Six times a year we need the block that joins a robot's gripping hand to its arm and passes on a 160 N test pull, in sun and air up to 40 °C. From the middle of its arm-side face (x across, y into the hand, z square to the hand's plates): the arm ends in an aluminium crossbar 84 × 12 mm and 6 mm thick, with M3 threads at x = ±12.7 and ±38.1; two plates 88 mm wide lie at z = ±24.5, with screw holes at the same x and y = 7; on the inner side lies a 3 mm plastic foot, and the crossbar's screws come through it in metal sleeves 6 mm across that rest on the crossbar, and whose 9 mm heads hold the foot and the block against the pull.

The pull is modest, 40 N for each crossbar screw and 20 N for each plate screw, so plastic will do if the threads and the clamping stay in metal. I print it in ASA, which stands the sun.

The block fills the space between the plates, 88 × 49 mm, and is 14 mm deep. A recess 6 mm deep takes the crossbar flush, with 0.3 mm of play at each end and 0.15 mm at each side, and keeps the hand from twisting on the arm. Four 6.2 mm holes let the metal sleeves through to the crossbar, so screw tension doesn't creep away in warm plastic.

Each plate side has four holes, 4 mm wide and 7 mm deep, for melted-in M3 inserts.

Between them the block is pocketed from the inner side down to 2 mm skins. A solid band 17 mm wide stays along the middle, where the sleeves pass through, with a boss 9 mm wide round each insert.

CAD program (FreeCAD, mm):

```python
"""Hand base."""

import FreeCAD as App
import Part
from FreeCAD import Vector

INSERT_D = 4
INSERT_HOLE = 7
TUBE = 12
TEE_HALF = 42
TEE_T = 6
LIMITER_D = 6
GAP = 24.5
PLATE_W = 44
BASE_H = 14
BASE_XS = [25.4 * (k - 1.5) for k in range(4)]
SHELL = 2


def centred_box(x_size, y_size, z_size, centre):
    """A box centred in x and z on centre, rising in y from it."""
    return Part.makeBox(x_size, y_size, z_size, centre - Vector(x_size / 2, 0, z_size / 2))


base = centred_box(2 * PLATE_W, BASE_H, 2 * GAP, Vector(0, 0, 0))
base = base.cut(centred_box(2 * TEE_HALF + 0.6, TEE_T, TUBE + 0.3, Vector(0, 0, 0)))

# pockets between the inserts' bosses
pocket_h = BASE_H - SHELL
z_in = TUBE / 2 + SHELL + 0.5
z_out = GAP - SHELL
for side in (-1, 1):
    pocket = centred_box(2 * (PLATE_W - SHELL), pocket_h, z_out - z_in,
                         Vector(0, SHELL, side * (z_in + z_out) / 2))
    for x in BASE_XS:
        boss = centred_box(INSERT_D + 5, pocket_h, 2 * (INSERT_HOLE + SHELL),
                           Vector(x, SHELL, side * GAP))
        boss = boss.makeFillet(2, [e for e in boss.Edges if e.BoundBox.YLength > 1])
        pocket = pocket.cut(boss)
    base = base.cut(pocket)

for x in BASE_XS:
    base = base.cut(Part.makeCylinder(LIMITER_D / 2 + 0.1, BASE_H, Vector(x, 0, 0), Vector(0, 1, 0)))
    for side in (-1, 1):
        base = base.cut(Part.makeCylinder(INSERT_D / 2, INSERT_HOLE,
                                          Vector(x, BASE_H / 2, side * GAP), Vector(0, 0, -side)))

result = base
Part.show(result)
```
